A tilting camera cradle needs a bracket in the bow of an underwater vehicle. The bracket stands on a flat step in the hull, a ring of 78 mm inside and 94 mm outside diameter, with M3 threads 43 mm above and below the hull's axis. The tilt axis runs athwart, 48 mm ahead of the step, through the centre of a dome of 43 mm inside radius. To port sits a servo of 20 × 8.6 mm, its output 5 mm from its front end; its lugs bear on a face 25 mm from the centre plane, with M2 screws 17.2 mm behind the tilt axis and 7.2 mm ahead. To starboard the cradle turns on a 3.5 mm bush between 36.5 and 39.5 mm. The cradle tilts 80 degrees each way and has a 3 mm peg that needs end stops for the servo's 0.07 N m; it points to port, from 20.5 to 25 mm off the centre plane, and lies 14.5 mm straight ahead of the axis when level. Dry; 250 a year.

The mounting points lie above and below the axis and the bearings to port and starboard, so the blank is a cross with two arms folded forward. I use 2 mm 5052: it bends well, and it gives the servo's M2 screws five turns of thread.

The port arm has a window of 20.4 × 9 mm for the servo, whose lugs rest on the outer face. The starboard arm is 14 mm wide with a round end, and its 3.74 mm hole lets the bush turn. The arm is 2 mm thick in the middle of the 3 mm bush, so the cradle keeps 0.5 mm of play each way.

The end stops cost nothing extra. The port arm widens to 32 mm, and its shoulders lie 0.5 mm behind the tilt axis. The peg meets them when its centre is 1 mm ahead of the axis, at acos(1 / 14.5) = 86 degrees, just past the working range. Beyond the shoulders the arm narrows to an 11.5 mm radius, which the peg clears by 1.5 mm.

The model, in CadQuery:

```python
"""Camera fork. The origin lies on the hull's axis, at the step, which is the front face of the hull's band; z points ahead, x to starboard and y down."""

from math import sqrt
import cadquery as cq

SIDES = (-1, 1)  # above and below the hull's axis
CLEAR = {2: 2.4, 2.5: 2.9, 3: 3.4, 4: 4.5, 5: 5.5}
FORK_T = 2
HULL_L = 204
BAND = (86, 164)
BAND_SCREW_R = 43
DOME_FLANGE = 6
DOME_NECK = 2
EAR_END = 3.3
PIVOT_AT = HULL_L + DOME_FLANGE + DOME_NECK
FORK_H, FORK_X, FORK_W, FORK_STOP, FORK_NOSE = PIVOT_AT - BAND[1], (-25, 39), 14, (16, 0.5), 11.5
SERVO = (20, 8.6, 17)
SERVO_HOLES = (-17.2, 7.2)
SERVO_AXIS = 5  # from the case's near end
PIVOT_D = 3.5

# A cross on the hull's band. The port arm holds the tilt servo, and its shoulders are the cradle's hard stops.
port, starboard = FORK_X
w, stop, back = FORK_W / 2, *FORK_STOP
nose = sqrt(FORK_NOSE**2 - back**2)
t = FORK_T

# The folded strip; the inside radius of its bends is one thickness.
strip = (
    cq.Workplane("XZ")
    .moveTo(port, FORK_H - 30)
    .lineTo(port, 2 * t)
    .tangentArcPoint((port + 2 * t, 0), relative=False)
    .lineTo(starboard - 2 * t, 0)
    .tangentArcPoint((starboard, 2 * t), relative=False)
    .lineTo(starboard, FORK_H)
    .lineTo(starboard - t, FORK_H)
    .lineTo(starboard - t, 2 * t)
    .tangentArcPoint((starboard - 2 * t, t), relative=False)
    .lineTo(port + 2 * t, t)
    .tangentArcPoint((port + t, 2 * t), relative=False)
    .lineTo(port + t, FORK_H - 30)
    .close()
    .extrude(w, both=True)
)

ears = (
    cq.Workplane("XY")
    .rect(FORK_W, 2 * (BAND_SCREW_R + EAR_END))
    .extrude(t)
    .edges("|Z")
    .fillet(4.5)
)

port_plane = cq.Workplane("YZ", origin=(port, 0, FORK_H))
pivot_plane = cq.Workplane("YZ", origin=(starboard - t, 0, FORK_H))

servo_plate = (
    port_plane
    .moveTo(-w, -30)
    .lineTo(-stop, -12)
    .lineTo(-stop, -back)
    .lineTo(-nose, -back)
    .threePointArc((0, FORK_NOSE), (nose, -back))
    .lineTo(stop, -back)
    .lineTo(stop, -12)
    .lineTo(w, -30)
    .close()
    .extrude(t)
)
pivot_end = pivot_plane.moveTo(-w, 0).threePointArc((0, w), (w, 0)).close().extrude(t)

servo_window = (
    port_plane
    .center(0, SERVO_AXIS - SERVO[0] / 2)
    .rect(SERVO[1] + 0.4, SERVO[0] + 0.4)
    .extrude(t)
)
servo_taps = port_plane.pushPoints([(0, z) for z in SERVO_HOLES]).circle(1).extrude(t)
pivot_hole = pivot_plane.circle(PIVOT_D / 2 + 0.12).extrude(t)
band_holes = (
    cq.Workplane("XY")
    .pushPoints([(0, s * BAND_SCREW_R) for s in SIDES])
    .circle(CLEAR[3] / 2)
    .extrude(t)
)

result = (
    strip.union(ears)
    .union(servo_plate)
    .union(pivot_end)
    .cut(servo_window)
    .cut(servo_taps)
    .cut(pivot_hole)
    .cut(band_holes)
)
```
